The main circuit board of a desk robot has to slide into the head from behind and be held along its side wall. In the head's frame (x rearward from the turning axis, y toward that wall, z up) the board's back lies at y = 12.6, with screw holes at x, z = (-15, 20.6), (10, 20.6), (-17.5, 54.3) and (10, 54.3) for thread-forming screws of 1.7 mm, which reach 3.8 mm past its back. The wall is at y = 16.7, and two rails on it, up to x = 18, have grooves that start at y = 14.6, with roots at z = 16.2 and 58.5, and lips that reach to z = 18 and 56.7. A boss stops anything at the upper front at x = -24.7. The rear cap's inner face is at x = 27.6, with a hole at y = 13.2, z = 13 for a tapping screw ST2.2, which reaches 7.1 mm past that face; below it a bulkhead of the head rises to z = 9.3. Charging plugs push forward on the board every day, and its parts give off some heat. Make 300 a year.

Only 4.1 mm lies between the board and the wall, so the carrier is a flat plate of 1.7 mm with 0.2 mm of play in the grooves. Its front corners are cut at 45 degrees to find the rails.

Four bosses, 4.6 mm wide and 2.2 high, hold the board off the plate and take its screws. Two windows of 17 x 24 mm let the board's back breathe.

A thicker ear at the lower rear corner has a 1.7 mm pilot, 7.8 deep, and the cap's screw draws it against the cap. When a charging plug is pulled out, the carrier bears on the cap's inner face. When one is pushed in, the screw holds it, and the boss, 0.2 mm ahead of the front edge, backs it up. One screw is then enough.

It is printed solid in PLA, flat on its back with the bosses up, so it needs no support and the plate comes out flat.

The model, in build123d:

```python
"""Board carrier."""

from build123d import *

PILOT = 1.7
SMALL_PILOT = 1.4
PLAY = 0.2  # between printed pieces
REAR_X = 27.6
BOSS_R, BOSS_END_X = 2.8, -24.7
RAIL_END_X = 18
BOARD_BACK_Y = 12.6
BOARD_SCREWS = ((-15, 20.6), (10, 20.6), (-17.5, 54.3), (10, 54.3))
CARRIER_Y, CARRIER_Z = (14.8, 16.5), (16.4, 58.3)
CARRIER_WINDOW, CARRIER_WINDOW_X, CARRIER_BOSS_D = (17, 24, 3), 11, 4.6
EAR_SCREW = (13.2, 13)
ON_BASE = (Align.CENTER, Align.CENTER, Align.MIN)
X, Y, Z = Vector(1, 0, 0), Vector(0, 1, 0), Vector(0, 0, 1)
SIDES = (-1, 1)


def outline(plane, points):
    """A sketch of one closed polygon."""
    with BuildSketch(plane) as sketch:
        with BuildLine():
            Polyline(*points, close=True)
        make_face()
    return sketch.sketch


def prism(axis, start, end, points, mode=Mode.ADD):
    """Extrudes a polygon along X (points y, z), Y (points x, z) or Z (points x, y)."""
    plane = {X: Plane.YZ.offset(start), Y: Plane.XZ.offset(-start), Z: Plane.XY.offset(start)}[axis]
    return extrude(outline(plane, points), amount=end - start, dir=axis, mode=mode)


def block(xs, ys, zs, mode=Mode.ADD):
    """A box between its limits."""
    with Locations((sum(xs) / 2, sum(ys) / 2, sum(zs) / 2)):
        Box(abs(xs[1] - xs[0]), abs(ys[1] - ys[0]), abs(zs[1] - zs[0]), mode=mode)


def seat(at, way):
    """A place whose z points along way."""
    return Plane(origin=at, z_dir=way).location


def boss(at, way, d, length, mode=Mode.ADD):
    with Locations(seat(at, way)):
        Cylinder(d / 2, length, align=ON_BASE, mode=mode)


def hole(at, way, d, depth):
    boss(at, way, d, depth, Mode.SUBTRACT)


ear_x, ear_bottom = RAIL_END_X + 1, EAR_SCREW[1] - 3.4
with BuildPart() as carrier:
    front = BOSS_END_X + PLAY
    prism(Y, *CARRIER_Y, ((front, CARRIER_Z[0] + 1), (front + 1, CARRIER_Z[0]), (ear_x, CARRIER_Z[0]), (ear_x, ear_bottom), (REAR_X, ear_bottom), (REAR_X, CARRIER_Z[1]), (front + 1, CARRIER_Z[1]), (front, CARRIER_Z[1] - 1)))
    block((ear_x, REAR_X), (EAR_SCREW[0] - BOSS_R, CARRIER_Y[0]), (ear_bottom, CARRIER_Z[0]))
    with BuildSketch(Plane.XZ.offset(-CARRIER_Y[1])):  # windows let the board's back breathe
        with Locations(*[(side * CARRIER_WINDOW_X, sum(CARRIER_Z) / 2) for side in SIDES]):
            RectangleRounded(*CARRIER_WINDOW)
    extrude(amount=CARRIER_Y[1] - CARRIER_Y[0], mode=Mode.SUBTRACT)
    for x, z in BOARD_SCREWS:
        boss((x, BOARD_BACK_Y, z), Y, CARRIER_BOSS_D, CARRIER_Y[0] - BOARD_BACK_Y)
        hole((x, BOARD_BACK_Y, z), Y, SMALL_PILOT, CARRIER_Y[1])
    hole((REAR_X, *EAR_SCREW), -X, PILOT, 7.8)

result = carrier.part
```
